The load port's pod plate travels above a fixed deck, while its rails lie below. Two of these parts, 150 mm apart, join plate and saddle through slots in the deck.

From the part's own centre line, the pod's axis (y, towards the tool) and the saddle's top (z):

- Saddle: M5 screws from below at y -32 and 0, reaching 7.5 in.
- Pod plate: underside at z 30.5, M5 screws from above at y -48 and 16, also reaching 7.5 in.
- One 6 mm dowel at y -16 runs through this part into both neighbours.
- Deck slot: 24 wide, from 16 inside the centre line to 8 outside, and 158 long for a stroke of 70.
- The saddle's M3 screws sit in 6 mm counterbores 10 either side of the centre line, and are driven with this part in place.

Each pair bears 300 N downwards, or the docked pod's 100 N along y at z 211.5. Order 1,200 a year.

Tipping is the load that counts. The docked pod's push gives each runner 100 × 0.2115 / 2 = 10.6 N m. A long foot keeps the screw forces low, so the runner is a bar and not a pair of posts. The slot less the stroke leaves 88 mm, and the bar takes 84. If it tips about its front end, the rear lower screw is 58 away and pulls with at most 10.6 / 0.058 = 183 N.

The width is 12. That leaves 3.5 mm of wall beside each M5 thread, and 1 mm to the counterbores, so the saddle's screws can still be reached.

It is milled from aluminium 6061-T6 and anodised. The two end faces, 30.5 apart, set the pod plate's height. The dowel hole is 5.98, so the pin is held by press fit here and locates saddle and plate from one hole.

CAD program (build123d, mm):

```python
"""Runner. Reaches through the deck, from the saddle to the dock plate, which is the pod plate. Here z = 0 lies 45 above the saddle's top."""

from typing import NamedTuple
from build123d import *

RIGHT = (1, 0, 0)
BACK = (0, 1, 0)
UP = (0, 0, 1)
DOWN = (0, 0, -1)
SIDES = (-1, 1)
CUT = Mode.SUBTRACT
SHEET = 1.5
PRESS = 0.02
DOCK_TOP = -3
PLATE_TOP = DOCK_TOP - SHEET
PLATE_BOTTOM = PLATE_TOP - 10
DOCK_RAIL_X = 75
SADDLE_FRONT, SADDLE_BACK, SADDLE_BOTTOM, SADDLE_TOP, RUNNER_T = -58, 26, -55, -45, 12
RUNNER_DOWEL_Y, RUNNER_DOWEL_L = (SADDLE_FRONT + SADDLE_BACK) / 2, 45  # through each runner, from the saddle into the dock plate
DOWEL_D = 6


def frame_at(origin, z, x=None):
    """A place whose z axis points along z."""
    return Plane(origin, x_dir=x or (BACK if z[0] else RIGHT), z_dir=z).location


HERE = Pos()
CAP = "ISO4762"
PITCH = {2.5: 0.45, 3: 0.5, 4: 0.7, 5: 0.8, 6: 1, 8: 1.25, 10: 1.5}


class Screws(NamedTuple):
    """A set of like screws: the way they point, where their heads bear, and the places at which the set stands."""
    name: str
    kind: str
    d: float
    length: float
    way: tuple
    seats: list
    places: list = (HERE,)

    @property
    def copies(self):
        return [f"{self.name}-{k + 1}" for k in range(len(self.seats) * len(self.places))]


RUNNERS = [Pos(s * DOCK_RAIL_X, 0, 0) for s in SIDES]
RUNNER_SCREWS = Screws("Runner screw", CAP, 5, 12, UP, [(0, y, SADDLE_BOTTOM + 5.5) for y in (-32, 0)], RUNNERS)
DOCK_PLATE_SCREWS = Screws("Dock plate screw", CAP, 5, 12, DOWN, [(0, y, PLATE_TOP - 5.5) for y in (-48, 16)], RUNNERS)


def outline(*corners):
    """A sketch through corners (u, v) or (u, v, radius)."""
    with BuildSketch(mode=Mode.PRIVATE) as sketch:
        Polygon(*[corner[:2] for corner in corners], align=None)
        for u, v, radius in (corner for corner in corners if len(corner) == 3 and corner[2]):
            fillet(sketch.vertices().sort_by_distance((u, v, 0))[0], radius)
    return sketch.sketch


def rect(u0, u1, v0, v1, radius=0):
    return outline((u0, v0, radius), (u1, v0, radius), (u1, v1, radius), (u0, v1, radius))


def prism(sketch, axis, start, end, mode=Mode.ADD):
    """Extrudes a sketch along x (drawn in y, z), y (x, z) or z (x, y)."""
    plane, way = {"x": (Plane.YZ.offset(start), RIGHT), "y": (Plane.XZ.offset(-start), BACK), "z": (Plane.XY.offset(start), UP)}[axis]
    extrude(plane * sketch, end - start, dir=way, mode=mode)


def rounds(starts, way, d, length, mode=Mode.ADD):
    add([Solid.make_cylinder(d / 2, length, Plane(start, z_dir=way)) for start in starts], mode=mode)


def holes(starts, way, d, depth):
    rounds(starts, way, d, depth, CUT)


def seats_of(screws, places=None):
    return [place * frame_at(seat, tuple(-v for v in screws.way)) for place in places or screws.places for seat in screws.seats]


def tap(screws, places=None, through=0):
    """Tapped holes for a set of screws: two pitches past their tips and drilled two more, or on through."""
    pitch = PITCH[screws.d]
    for d, depth in ((screws.d, screws.length + 2 * pitch + through), (screws.d - pitch, screws.length + 4 * pitch)):
        add([Solid.make_cylinder(d / 2, depth, Plane(seat).offset(-depth)) for seat in seats_of(screws, places)], mode=CUT)


with BuildPart() as piece:
    prism(rect(-RUNNER_T / 2, RUNNER_T / 2, SADDLE_FRONT, SADDLE_BACK, 2), "z", SADDLE_TOP, PLATE_BOTTOM)
    holes([(0, RUNNER_DOWEL_Y, SADDLE_TOP)], UP, DOWEL_D - PRESS, RUNNER_DOWEL_L)
    tap(RUNNER_SCREWS, [HERE])
    tap(DOCK_PLATE_SCREWS, [HERE])

result = piece.part
```
